- Holds the upper tray of a utility cart above the lower one, at one corner. Four a cart, 120,000 a year.
- Datum: the vertical edge where the cart's two outside planes meet; z = 0 at the lower tray's floor. Distances run inward from both planes, and nothing may stand outside them.
- Lower tray: wall top at z = 54, 10.3 to 14.3 mm in. Behind it a pocket down to z = 0, from 14.3 mm in at the top, narrowing 2 degrees, to an inner wall at 26 mm, 67 mm high; arms 68 mm long. The outer wall rounds the corner about (30, 30), the inner one about (41, 41). A 6 mm screw rises 18 mm at (25, 25).
- Upper tray: seat at z = 575 with a 10.3 mm hole, 21 mm deep, at (34, 34), and bosses for 6 mm screws at (46, 60) and (60, 46). Its hollow corner, 14 to 22.8 mm in, is 88 mm high.
- Load: 325 N down for years, 55 N sideways at the top.
- Damp, oil, knocks.

Both joints are symmetric about the corner's diagonal, so one symmetric moulding fits all four corners. It is polypropylene, injection moulded in a tool that opens across the corner, with a slide at each end.

The body is an open section with 68 mm flanks and a 4 mm wall. Its area is about 480 mm², so 325 N gives only 0.7 MPa. The risk is twisting and buckling, so four lengthwise ribs and four cross ribs, about 104 mm apart, form a grid inside.

At z = 54 a shoulder rests on the lower tray's wall. The 54 mm tongue below it fills the pocket with 0.3 mm of play and ends in a boss for the foot screw.

The top is a 3.5 mm ledge with two screw holes. A 10 mm peg locates it. A lip 40 mm high, 8.8 mm thick over its ribs, fills the upper tray's corner. With the screwed ledge it resists the sideways load, as there are no braces.

The model, in FreeCAD:

```python
"""Column. z = 0 is the foot, on the lower tray's floor. The z axis stands 34 mm in from both
outside planes, where the trays' rims end, and +x points out across the corner."""

import FreeCAD as App
import Part
from FreeCAD import Vector
from math import radians, sqrt, tan

WALL = 4
RIB = 2.5  # at the tip
DRAFT = 1
RIB_DRAFT = 0.5
PLAY = 0.3  # between mouldings
HEIGHT = 851
TRAY_H = 101
INSET = 10  # from the rim's edge to the wall
BOTTOM_DRAFT = 2
RIM_Z = TRAY_H - WALL  # underside of the rim flange
RIB_H = 30
FLOOR_Z = RIB_H + WALL
STEP = 12
SOCKET_IN = 26
POST, POST_R = 68, 30  # width of a flank, outer radius
BLUNT = 1.3  # taken off the flanks' edges
LAP = 9  # how far a column overlaps each tray
LEDGE = 3.5  # thickness of the ledge and the shoulder
LEDGE_REACH, GUSSET_H = 36, 50  # of the ledge past the middle; height of its gussets at the middle
SPOT = 0.2  # depth of the flat seats under the heads
LIP, LIP_H, LIP_WALL = 8.8, 40, 3.5  # ribbed lip that fills the top tray's corner: over its ribs, height, wall
LIP_RIBS = (44, 58)  # from the rim's edges: they bear on the step
PEG_D, PEG_H, PEG_CORE = 10, 12, 4
FINS, FIN = (-36, -20, 20, 36), 1.8  # ribs from foot to ledge keep the open section from twisting: places, tip
RIB_REACH = 6  # past the middle: the flanks' edges screen them
CROSS_RIBS = 4  # evenly spaced
FOOT_BOSS_H = 24
CASTOR_H = 150
BOLT_IN = 41
SCREW_HEAD_D = 11.4
SCREW_HOLE, PILOT_D, SCREW_BOSS = 6.6, 4.9, 12
LEDGE_IN, FOOT_IN = (46, 60), 25  # the columns' screws from the rim's edges
TOP_Z = HEIGHT - TRAY_H
FOOT_Z = CASTOR_H + FLOOR_Z
SHOULDER_Z = RIM_Z - LAP - FLOOR_Z
COLUMN_H = TOP_Z + LAP - FOOT_Z
LEDGE_HOLES = [((POST - sum(LEDGE_IN)) / sqrt(2), way * (LEDGE_IN[1] - LEDGE_IN[0]) / sqrt(2)) for way in (1, -1)]
FOOT_HOLE = ((POST - 2 * FOOT_IN) / sqrt(2), 0)
EDGE_Y = POST / sqrt(2) - BLUNT


def lean(height, angle):
    return height * tan(radians(angle))


def prism(points, along):
    return Part.Face(Part.makePolygon(points + points[:1])).extrude(along)


def column_plan(z, inset, side, radius=POST_R):
    """A square on its point, whose rounded corner lies so far inside the column's outer face."""
    corner = (POST - 2 * inset) / sqrt(2)
    half = side / sqrt(2)
    r = radius - inset
    cut = r / sqrt(2)
    start = Vector(corner - cut, -cut, z)
    end = Vector(corner - cut, cut, z)
    arc = Part.Arc(start, Vector(corner - r * (sqrt(2) - 1), 0, z), end).toShape()
    sides = Part.makePolygon([
        end,
        Vector(corner - half, half, z),
        Vector(corner - 2 * half, 0, z),
        Vector(corner - half, -half, z),
        start,
    ])
    return Part.Wire([arc] + sides.Edges)


def straight_plan(z, height, inset, side, radius=POST_R):
    """A column's plan, carried straight up from a level."""
    return Part.Face(column_plan(z, inset, side, radius)).extrude(Vector(0, 0, height))


def drafted_plan(z, rise, draft, inset, side, radius=POST_R):
    """A column's plan, carried up or down from a level and drawn in by the draft."""
    shift = lean(abs(rise), draft)
    near = column_plan(z, inset, side, radius)
    far = column_plan(z + rise, inset + shift, side - 2 * shift, radius)
    return Part.makeLoft([near, far], True)


def column_plate(z, thick):
    """A plate across a column, which thickens toward the corner."""
    near, far = -LEDGE_REACH, 2 * POST - LEDGE_REACH
    spread = lean(2 * POST, RIB_DRAFT)
    outline = [(near, z), (far, z - spread), (far, z + thick + spread), (near, z + thick)]
    return prism([Vector(x, -POST, h) for x, h in outline], Vector(0, 2 * POST, 0))


def column_fins(places, tip):
    """Ribs along a column, which thicken toward the corner."""
    near, far = -LEDGE_REACH, POST - LEDGE_REACH
    root = tip / 2 + lean(POST, RIB_DRAFT)
    fins = []
    for y in places:
        outline = [(near, y - tip / 2), (far, y - root), (far, y + root), (near, y + tip / 2)]
        fins.append(prism([Vector(x, w, 0) for x, w in outline], Vector(0, 0, COLUMN_H)))
    return Part.makeCompound(fins)


def column_lip():
    """It stands in the top tray's corner, between the outer wall and the step"""
    outer = INSET + WALL
    block = drafted_plan(COLUMN_H, LIP_H, RIB_DRAFT, outer, POST - outer - WALL)
    behind_wall = drafted_plan(COLUMN_H, LIP_H, -RIB_DRAFT, outer + LIP_WALL, 2 * POST)
    behind_ribs = drafted_plan(COLUMN_H, LIP_H, -RIB_DRAFT, outer + LIP, 2 * POST, POST_R + STEP / 2)

    foot = LIP_WALL / 2
    tip = foot - lean(LIP_H, RIB_DRAFT)
    outline = [(-foot, 0), (foot, 0), (tip, LIP_H), (-tip, LIP_H)]
    places = [(LIP_RIBS[0], 0)]  # one rib in the corner, the others square to the flanks
    places += [(far, angle) for far in LIP_RIBS for angle in (-45, 45)]
    for far, angle in places:
        rib = prism([Vector(0, y, z) for y, z in outline], Vector(POST, 0, 0))
        rib.rotate(Vector(0, 0, 0), Vector(0, 0, 1), angle)
        rib.translate(Vector((POST - 2 * far) / sqrt(2), 0, COLUMN_H))
        behind_wall = behind_wall.cut(rib.cut(behind_ribs))
    return block.cut(behind_wall)


tongue = INSET + WALL + lean(LAP, BOTTOM_DRAFT) + PLAY

# all that lies between the gussets
low, high = SHOULDER_Z, COLUMN_H - LEDGE - RIB
span = prism(
    [
        Vector(-LEDGE_REACH, -POST, low),
        Vector(LEDGE_REACH, -POST, low + 2 * GUSSET_H),
        Vector(LEDGE_REACH, -POST, high - 2 * GUSSET_H),
        Vector(-LEDGE_REACH, -POST, high),
    ],
    Vector(0, 2 * POST, 0),
)

# in the middle, at the tongue and under the ledge
gussets = column_fins([0], FIN).cut(span)

# the ribs stay behind the flanks and the socket's wall
inner = (SOCKET_IN - PLAY, 2 * POST, BOLT_IN)
inner_z = TRAY_H - FLOOR_Z
clear = (
    straight_plan(inner_z, COLUMN_H, *inner)
    .fuse(Part.makeBox(POST, 2 * POST, COLUMN_H, Vector(-RIB_REACH - POST, -POST, 0)))
    .common(span)
    .fuse(drafted_plan(inner_z, -TRAY_H, -RIB_DRAFT, *inner))
    .fuse(straight_plan(inner_z, 2 * GUSSET_H, *inner))
    .removeSplitter()
)

# body
outside = (
    straight_plan(SHOULDER_Z, COLUMN_H - SHOULDER_Z, 0, POST)
    .fuse(drafted_plan(SHOULDER_Z, -SHOULDER_Z, BOTTOM_DRAFT, tongue, POST - tongue - BLUNT))
    .common(Part.makeBox(2 * POST, 2 * EDGE_Y, COLUMN_H, Vector(-POST, -EDGE_Y, 0)))  # the flanks' edges are blunt
)

hollow = straight_plan(SHOULDER_Z, COLUMN_H, WALL, 2 * POST).fuse(
    drafted_plan(SHOULDER_Z, -SHOULDER_Z, BOTTOM_DRAFT, tongue + WALL, 2 * POST)
)
plates = [(0, WALL), (SHOULDER_Z, LEDGE), (COLUMN_H - LEDGE - SPOT, LEDGE + SPOT)]
plates += [(SHOULDER_Z + k * (COLUMN_H - SHOULDER_Z) / (CROSS_RIBS + 1), FIN) for k in range(1, CROSS_RIBS + 1)]
for z, thick in plates:
    hollow = hollow.cut(column_plate(z, thick))
hollow = (
    hollow.cut(column_fins(FINS, FIN))
    .cut(gussets)
    .cut(column_fins([0], SCREW_BOSS).common(column_plate(0, FOOT_BOSS_H)))
)

column = outside.cut(hollow).cut(clear).fuse(column_lip())

peg_base = Vector(0, 0, COLUMN_H)
peg = Part.makeCone(PEG_D / 2, PEG_D / 2 - lean(PEG_H, DRAFT), PEG_H, peg_base)
peg_core = Part.makeCone(PEG_CORE / 2, PEG_CORE / 2 + lean(PEG_H, DRAFT), PEG_H, peg_base)
column = column.fuse(peg).cut(peg_core)

slot_r = SCREW_HEAD_D / 2 + 1
slot_z = COLUMN_H - LEDGE - WALL
for x, y in LEDGE_HOLES:
    start, end = Vector(x, y - slot_r, slot_z), Vector(x, y + slot_r, slot_z)
    arc = Part.Arc(start, Vector(x + slot_r, y, slot_z), end).toShape()
    back = Vector(-LEDGE_REACH, 0, 0)
    sides = Part.makePolygon([end, end + back, start + back, start])
    head_slot = Part.Face(Part.Wire([arc] + sides.Edges)).extrude(Vector(0, 0, WALL))
    screw_hole = Part.makeCylinder(SCREW_HOLE / 2, LEDGE, Vector(x, y, COLUMN_H - LEDGE))
    column = column.cut(head_slot).cut(screw_hole)

pilot_h = FOOT_BOSS_H - RIB
pilot = Part.makeCone(PILOT_D / 2, PILOT_D / 2 - lean(pilot_h, RIB_DRAFT), pilot_h, Vector(*FOOT_HOLE, 0))
column = column.cut(pilot)

result = column.removeSplitter()
Part.show(result)
```
